This cover keeps rain and spray off a drone's front electronics, and a satellite antenna must receive through it. Datum: middle of the four motors at ground level; x forward, z up, mm.

- Below it: the frame plate's top at z 278. The plate reaches x 264, but the cover's edge follows it only as far as x 146. From there a lower cover's rim runs through (x, z) = (150, 271), (204, 260), (300, 277); its plan is (150, ±134), (204, ±131.5), (286, ±63).
- Inside: antenna at (162, 0), 62 across up to z 327.5 and 42 across up to z 337; electronics hood up to z 308.5 over x 130–232, y ±73, its front corners cut to x + y = 281.
- Behind: the tank's shoulder from (127, ±60) to (66, ±114); it lifts straight up.
- M3 screws enter brackets from the sides at x 104 and 114, z 283.5; bracket faces at y ±131.8.
- Screws come up through the plate at (258, ±57).
- Propellers sweep 286 around (395, ±395).
- Sun, pesticide. 1,000 a year.

The antenna rules out metal, and the sun asks for a plastic that doesn't go brittle outdoors: ASA, injection-moulded with a 2 mm wall.

The shape is a curved roof over a skirt that follows the lower cover's plan. The roof falls from about z 358 at the back to about 282 at the nose, and clears the antenna on its way. The skirt has 1° of draft, so the moulding leaves upward. Its widest front corner stays 39 mm outside the propellers' circle.

The back is open. The skirt's two ends lean 3.5° there, because the mould's halves shut on each other along them; the roof's edge is cut upright. The corners beside the tank are cut about 3 mm clear of its shoulder.

At z 283.5 the skirt's inside lies 0.1 mm off the brackets, so the four side screws clamp it without bending it. In the nose, two 6.4 mm bosses stand on the plate and take tapping screws from below, so no screw shows on top.

CAD program (CadQuery, mm):

```python
"""Canopy."""

import math
import cadquery as cq

ARM_Z = 256
WALL = 2
DRAFT = 1
CORE_DRAFT = 0.6
SHUT_DRAFT = 3.5  # on the edges of openings, where the halves of a mould shut on each other
INSIDE_R, ROOT_R = WALL / 2, WALL / 4  # in the covers' inside corners, and at the roots of ribs and bosses
M3_CLEAR = 3.4
TAPPING_HOLE = 2.4
PLATE, FRAME_GAP = 2, 40
DECK_Z = ARM_Z + FRAME_GAP / 2
TOP_Z = DECK_Z + PLATE
CANOPY_ROWS = [(66, 56, 366, 303), (98, 56, 363, 298), (130, 56, 358, 291.5), (175, 58, 345, 279), (204, 60, 332.5, 264), (240, 62, 313.5, 240),
               (265, 63, 297.5, 220), (292, 63, 277, 197)]  # x, roof half width, roof, eaves
CANOPY_HALF_WIDTH = 134
CANOPY_PLAN = [(286, 63), (204, 131.5), (148, CANOPY_HALF_WIDTH), (96, CANOPY_HALF_WIDTH), (73, 113)]
CANOPY_SEAM = [(60, TOP_Z + 0.2), (146, TOP_Z + 0.2), (150, 271), (204, 260), (300, 277)]
CANOPY_SCREWS, CANOPY_SCREW_Z = (104, 114), 283.5
NOSE_SCREWS, NOSE_BOSS_D = [(258, -57), (258, 57)], 6.4  # driven from below, through the open lower cover


def tan(degrees):
    return math.tan(math.radians(degrees))


def both_sides(half):
    """A whole outline from its left half."""
    return [*half, *[(x, -y) for x, y in reversed(half)]]


def rod(d, z0, z1, at=(0, 0), draft=0):
    """A round boss or hole from z0 to z1; with draft it narrows toward z1."""
    return cq.Solid.makeCone(d / 2, d / 2 - (z1 - z0) * tan(draft), z1 - z0, cq.Vector(*at, z0), cq.Vector(0, 0, 1))


def below(line, reach=200):
    """The side view of all that lies under a line."""
    return [*line, (line[-1][0], line[-1][1] - reach), (line[0][0], line[0][1] - reach)]


def canopy_body(inset=0):
    """A curved roof and two shoulders, inside a faceted skirt."""
    sections = []
    for x, roof_y, roof_z, eaves_z in CANOPY_ROWS:
        lean = 1 + 0.3 * max(x - 130, 0) / 160
        fall = (roof_z - eaves_z) / (CANOPY_HALF_WIDTH - roof_y)
        top = roof_z - inset * lean
        knee = roof_y + (roof_z - top - inset * math.hypot(lean, fall)) / fall
        half = [(-knee, top), (-145, top - (145 - knee) * fall), (-145, 150)]
        corners = [*half, *[(-y, z) for y, z in reversed(half)]]
        section = cq.Wire.makePolygon([cq.Vector(y, z, 0) for y, z in corners], close=True)
        knees = sorted(section.Vertices(), key=lambda v: v.Y)[-2:]
        section = section.fillet2D(14 - inset, knees)
        sections.append(section.moved(cq.Workplane("YZ", origin=(x, 0, 0)).plane.location))

    plan = cq.Wire.makePolygon([cq.Vector(x, y, 250) for x, y in both_sides(CANOPY_PLAN)], close=True)
    plan = plan.offset2D((TOP_Z - 250) * tan(DRAFT) - inset, "intersection")[0]
    plan = plan.fillet2D(6 - inset, plan.Vertices())
    skirt = cq.Workplane("XY").newObject([plan]).toPending().extrude(372 - 250, taper=DRAFT)
    body = cq.Workplane(obj=cq.Solid.makeLoft(sections)).intersect(skirt)

    def on_rim(edge):
        middle = edge.positionAt(0.5)
        return abs(middle.y) > 66 or middle.x > 278

    def outer_crease(edge):
        middle = edge.positionAt(0.5)
        return (edge.geomType() not in ("LINE", "CIRCLE") and middle.x > 90 and middle.z > 255
                and abs(edge.startPoint().z - edge.endPoint().z) < 45 and on_rim(edge))

    def inner_crease(edge):
        a, b = edge.startPoint(), edge.endPoint()
        return min(a.z, b.z) > 255 and max(a.x, b.x) > 80 and on_rim(edge)

    if inset:
        return body.edges().filter(inner_crease).fillet(INSIDE_R)
    return body.edges().filter(outer_crease).fillet(2.5)


room = canopy_body(WALL)
for x, y in NOSE_SCREWS:
    room = room.cut(cq.Workplane(obj=rod(NOSE_BOSS_D, TOP_Z, TOP_Z + 30, (x, y), -CORE_DRAFT)))
    # the root of the boss, under the roof
    root = cq.selectors.BoxSelector((x - 4, y - 4, TOP_Z + 16), (x + 4, y + 4, TOP_Z + 30))
    room = room.edges(root).fillet(ROOT_R)

canopy = canopy_body().cut(room)
for at in NOSE_SCREWS:
    canopy = canopy.cut(cq.Workplane(obj=rod(TAPPING_HOLE, TOP_Z, TOP_Z + 21, at, 0.25)))

canopy = canopy.cut(cq.Workplane("XZ").polyline(below(CANOPY_SEAM)).close().extrude(150, both=True))

# the sloping rear end
rear = [(75.5 + (z - TOP_Z) * tan(SHUT_DRAFT), z) for z in (200, 400)]
canopy = canopy.cut(cq.Workplane("XZ").polyline([*rear, (40, 400), (40, 200)]).close().extrude(150, both=True))

# clears the tank's shoulder
shoulder = both_sides([(130, 61), (66, 119)])
canopy = canopy.cut(cq.Workplane("XY", origin=(0, 0, 250)).polyline(shoulder).close().extrude(372 - 250))

# screw holes through both side walls
canopy = canopy.cut(
    cq.Workplane("XZ")
    .pushPoints([(x, CANOPY_SCREW_Z) for x in CANOPY_SCREWS])
    .circle(M3_CLEAR / 2)
    .extrude(CANOPY_HALF_WIDTH + 1, both=True)
)

result = canopy
```
